Each drumstick of a tin robot is a close-wound coil, 2.5 mm outside, of 0.3 mm wire. Something must hold it upright on the robot's hand, a 0.5 mm steel plate with a 2.1 mm hole. The coil points away from the plate's inner face. On the outer face a hollow shell leaves more than 3 mm of height.

A folded sheet tab passes the hole's axis at 2.05 mm and will lie across the holder's foot, 0.53 mm above the inner face, ending at the coil. The stick taps a drum 1.5 times a second, and curious fingers will pull and bend it. There are two sticks to a robot, so 100,000 holders a year.

The coil's inside is 1.9 mm, so a 2 mm spigot opens it by 0.1 mm and the turns grip. The spigot is 2.6 mm long, which gives about eight turns of hold, and a pull only draws them tighter. Its end has a 0.3 mm chamfer to start the coil, and its surface is knurled.

Cold-headed steel wire suits this: 2 mm wire is already the size of spigot and shank, and one blow upsets the collar between them.

The collar is 3.2 mm across and 0.5 mm thick. It seats the stud square on the plate, gives the coil a face to butt on, and just fits under the tab that folds over it. It clears the upright part of that tab by 0.45 mm.

The shank passes the 2.1 mm hole and is riveted on the far side to a head 2.8 mm across and 0.4 mm high. That uses 0.4 × 2.8²/2² = 0.8 mm of wire beyond the plate, and the head is hidden in the shell.

The model, in build123d:

```python
"""Stick stud. Riveted into the hand against its collar, and knurled for the coil.
Drawn upside down: the plate's inner face is z = 0, the coil's spigot points to -z and the riveted head to +z."""

from math import pi
from build123d import *

PLATE = 0.5                 # plated strip of legs, arms and motor
LEAD_IN = 0.3               # chamfer of shaft ends and bores
STUD_COLLAR = (3.2, 0.5)
SPIGOT_D, SPIGOT_L, STUD_HEAD = 2, 2.6, (2.8, 0.4)      # the coil is opened by 0.1 over each spigot


def turned(steps, bore=0.0):
    """A round piece from (diameter, from, to) steps along z."""
    with BuildPart(mode=Mode.PRIVATE) as piece:
        with BuildSketch(Plane.XZ):
            for diameter, low, high in steps:
                with Locations((bore / 2, low)):
                    Rectangle((diameter - bore) / 2, high - low, align=Align.MIN)
        revolve(axis=Axis.Z)
    return piece.part


def upset(head, shank_area, core=0.0):
    """The length of a shank that is upset into this head."""
    return head[1] * (head[0] ** 2 - core ** 2) / (4 * shank_area / pi - core ** 2)


STUD_STEPS = [(SPIGOT_D, -STUD_COLLAR[1] - SPIGOT_L, -STUD_COLLAR[1]), (STUD_COLLAR[0], -STUD_COLLAR[1], 0), (SPIGOT_D, 0, PLATE + upset(STUD_HEAD, pi * SPIGOT_D ** 2 / 4))]
staked = True

with BuildPart() as stud:
    add(turned([*STUD_STEPS[:2], (SPIGOT_D, 0, PLATE), (STUD_HEAD[0], PLATE, PLATE + STUD_HEAD[1])] if staked else STUD_STEPS))
    chamfer(stud.faces().sort_by(Axis.Z)[0].edges(), LEAD_IN)

result = stud.part
```
